A toothed belt, 25 mm wide, is held to a gantry's slide by a grooved clamp under its teeth, which takes 60 mm of each belt end. Something has to keep the belt down in those grooves, yet come out quickly so that the belt can be changed without taking the slide apart.

The belt runs through a straight channel in the slide plate, 26 mm wide and 200 mm long, open at both ends. Above the belt's back there is 3.4 mm of free height. The belt's teeth are 2.5 mm high. Two M4 screws come through one channel wall, 90 mm either side of mid-length, 1.5 mm above the belt's back.

Belt pull is up to 1,260 N, and the sloping tooth flanks turn part of it into lift. Nothing may stick out of the slide's ends. Two per machine, 40 a year.

The free height suggests a flat bar pushed in endwise over the belt's back. At 3 mm thick it leaves 0.4 mm of play, so the 2.5 mm teeth stay at least 2.1 mm deep in their grooves. Drawn out, it frees 3.4 mm, and the belt lifts clear.

The flanks lift with about 1,260 x tan 25° = 590 N. Spread over 60 x 25 mm of belt that is about 0.4 MPa, so soft aluminium sheet is enough, and the channel's roof backs it.

It is 25.8 mm wide, 0.1 mm clear of each wall, and 200 mm long, flush with both ends of the slide. Corners of 3 mm radius help it start into the channel. The long edges stay straight to 97 mm from the middle, so both screws meet a flat edge. One laser cut makes it.

The model, in CadQuery:

```python
"""Belt key. It is pushed in from a slide's end over the belt's back, and keeps the teeth in the clamp."""

import cadquery as cq

BELT_W = 25
BELT_KEY_T = 3
SLIDE_L = 200

result = (
    cq.Workplane("XY")
    .rect(SLIDE_L, BELT_W + 0.8)
    .extrude(BELT_KEY_T)
    .edges("|Z")
    .fillet(3)
)
```
